This part carries a decorative disc behind the pelvis of a bolted toy robot. Measured rearward from the M3 pivot screw at its front end, an M3 screw at 10 mm fixes it to the pelvis and another at 30 mm holds the disc's bracket. A steel doubler lies against it from 10 to 30 mm and takes half the load, which leaves this part 8 N edgewise at 30 mm and a twist of 0.14 N·m. The pelvis leaves 7 mm of room above the screw line. Any spare position on the 10 mm grid should offer the kit's 4 mm open hole. It is handled indoors by children from six, and 100,000 are needed a year.

Twist decides this part, since the edgewise push is small. I make it a flat strip of stainless steel 430, pierced and blanked from coil and then tumbled, so its edges are safe and need no coating. It is 9.6 mm wide and 0.76 mm thick. Beside a 4 mm hole 5.6 mm of metal is left, and 140 N·mm / (5.6 × 0.76²/3) gives about 130 MPa of shear, against a yield near 150 MPa. That is enough, without much to spare.

The half width of 4.8 mm fits under the pelvis. The end holes are 3.3 mm, so the pivot has only 0.3 mm of play. The two middle holes are the kit's 4 mm. The pattern is the same from either end, so a child cannot fit it backwards. Full round ends leave no corners.

The model, in FreeCAD:

```python
"""Strip 4."""

import FreeCAD as App
import Part
from FreeCAD import Vector

PITCH = 10
HOLE = 4
FIT = 3.3  # a hole that turns on its screw or keys a piece on it; it lies under the head or nut
WIDTH = 9.6  # of every strip and bracket
T = 0.76  # all strips and brackets
STRIP_4 = (FIT, HOLE, HOLE, FIT)
holes = STRIP_4

span = (len(holes) - 1) * PITCH
r = WIDTH / 2
outline = Part.Wire([
    Part.LineSegment(Vector(0, -r, 0), Vector(span, -r, 0)).toShape(),
    Part.Arc(Vector(span, -r, 0), Vector(span + r, 0, 0), Vector(span, r, 0)).toShape(),
    Part.LineSegment(Vector(span, r, 0), Vector(0, r, 0)).toShape(),
    Part.Arc(Vector(0, r, 0), Vector(-r, 0, 0), Vector(0, -r, 0)).toShape(),
])
strip = Part.Face(outline).extrude(Vector(0, 0, T))
for k, hole in enumerate(holes):
    strip = strip.cut(Part.makeCylinder(hole / 2, T + 2, Vector(k * PITCH, 0, -1)))

result = strip
Part.show(result)
```
